- Needed: 160 a year of the inner bone of a robot finger, between knuckle and fingertip.
- Datum: knuckle axis; y along the straight finger, z to its back, all pins across.
- Knuckle pin: 2 mm, fixed in a fork 11.8 mm wide inside.
- Outer joint: 2 mm pin at y = 43, fixed in the fingertip's fork, also 11.8 mm inside.
- Push rod: 3.2 mm thick, in the middle plane. Its eye turns on a 2 x 10 mm pin 13 mm from the knuckle, at 40° below the finger's line. It brings up to 21.5 N.
- A coupling link, also 3.2 mm thick and in the middle plane, runs from a pin on the knuckle's fork (y = 5.9, z = 2.9) to one on the fingertip (y = 46.5, z = −6.1). Both pins cross the whole finger.
- Knuckle bends 0 to 100°, outer joint about 90°.
- Dry indoor use, light knocks.

Rod and coupling link both work in the middle plane, so the bone becomes a channel open toward the palm. Its 3.8 mm slot gives the 3.2 mm links 0.3 mm on each side and leaves walls of 3.6 mm. At 11 mm wide, the piece runs in both forks with 0.4 mm a side.

The crank that the rod drives is part of the same print, so no joint between crank and bone can slip under 21.5 N. Its pin is pressed into holes reamed to 1.98 mm. The knuckle and outer pins are held by the neighbours, so here they run in 2.2 mm holes.

The coupling link's two pins cross the full width and would block the bend. Curved slots 3 mm wide, about each joint, let them sweep past.

The back falls from 8 mm above the pin line near the knuckle to 4.8 mm at the outer joint and is rounded. A half-round shield stands on it. PETG printing makes the channel and slots without tools; only the pin holes need drilling and reaming.

The model, in OpenSCAD:

```openscad
// Finger link.

$fn = 96;
eps = 0.01;

PIN_D = 2; PIN_FIT = 1.98; PIN_RUN = 2.2;  // ISO 2338 pins: pressed into the reamed fork until the ram meets it, running in the eye
LEAD_IN = 0.3;
LINK_L = 43;
LINK_W = 11;
LINK_SLOT = 3.8;
SHIELD_FROM = 12; SHIELD_TO = 30; SHIELD_H = 2.6;  // the half-round shield on the back of a finger's link
CRANK_R = 13; CRANK_REST = -40;  // with the finger straight
ANCHOR_R = 6.6; TIE_ANCHOR = 26; TIE_R = 7; TIE_TIP = -60;

function polar(radius, degrees) = radius * [cos(degrees), sin(degrees)];

CRANK = polar(CRANK_R, CRANK_REST);

back = [11, 8];
nose = 4.8;
tip = [LINK_L, 0];
slope = atan((back[1] - nose) / (LINK_L - back[0]));  // the fall of the back toward the tip

// The outline that a band takes round circles [u, v, radius].
module band(circles) {
    hull()
        for (c = circles)
            translate([c[0], c[1]]) circle(c[2]);
}

// A digit's side view, extruded to a width about its middle: y along the digit, z toward its back.
module across(width) {
    rotate([90, 0, 90])
        linear_extrude(width, center = true) children();
}

// A cross-section that runs along the sloping back, between two distances from its start.
module along_back(from, to) {
    translate([0, back[0], back[1]])
        rotate([90 - slope, 0, 0])
            translate([0, 0, -to])
                linear_extrude(to - from) children();
}

// A hole across a digit, with a lead-in on the side that the pins come from.
module pin_hole(p, d, half) {
    translate([0, p[0], p[1]]) rotate([0, 90, 0]) {
        cylinder(d = d, h = 2 * (half + eps), center = true);
        translate([0, 0, half - LEAD_IN])
            cylinder(r1 = d / 2, r2 = d / 2 + LEAD_IN + eps, h = LEAD_IN + eps);
    }
}

// The room that a pin of the crossed link sweeps as its joint bends.
module sweep_room(centre, radius, start, end) {
    r = (PIN_D + 1) / 2;
    steps = 48;
    turn = (end - start) / steps;
    translate(centre) {
        polygon(concat(
            [for (i = [0 : steps]) polar(radius + r, start + i * turn)],
            [for (i = [0 : steps]) polar(radius - r, end - i * turn)]
        ));
        for (a = [start, end])
            rotate(a) translate([radius, 0]) circle(r);
    }
}

module body() {
    intersection() {
        across(LINK_W) {
            band([[0, 0, 4], [CRANK[0], CRANK[1], 3], [19, -1, 3.8]]);
            band([[back[0], 0, nose], [LINK_L, 0, nose]]);
            polygon([[back[0], 0], [LINK_L, 0], [LINK_L, nose + 1], [back[0], back[1] + 1]]);
        }
        along_back(-25, 45)  // rounds the back
            translate([0, -15])
                offset(r = 4.6)
                    square([LINK_W + 0.2 - 2 * 4.6, 30 - 2 * 4.6], center = true);
    }
}

module shield() {
    along_back(SHIELD_FROM - back[0], SHIELD_TO - back[0])
        translate([0, SHIELD_H - LINK_W / 2])
            difference() {
                circle(LINK_W / 2 - 0.1);
                translate([-LINK_W / 2, -LINK_W]) square(LINK_W);
            }
}

difference() {
    union() {
        body();
        shield();
    }
    across(LINK_SLOT)
        polygon([[-6, -14], [LINK_L + 6, -14], [LINK_L + 6, 2.6], [LINK_L, 2.9], [back[0], 6.2], [-6, 6.2]]);
    across(2 * LINK_W) {
        sweep_room([0, 0], ANCHOR_R, TIE_ANCHOR - 3, TIE_ANCHOR + 104);
        sweep_room(tip, TIE_R, TIE_TIP + 16, TIE_TIP - 99);
    }
    for (p = [[0, 0], tip])
        pin_hole(p, PIN_RUN, LINK_W / 2);
    pin_hole(CRANK, PIN_FIT, LINK_W / 2);
}
```
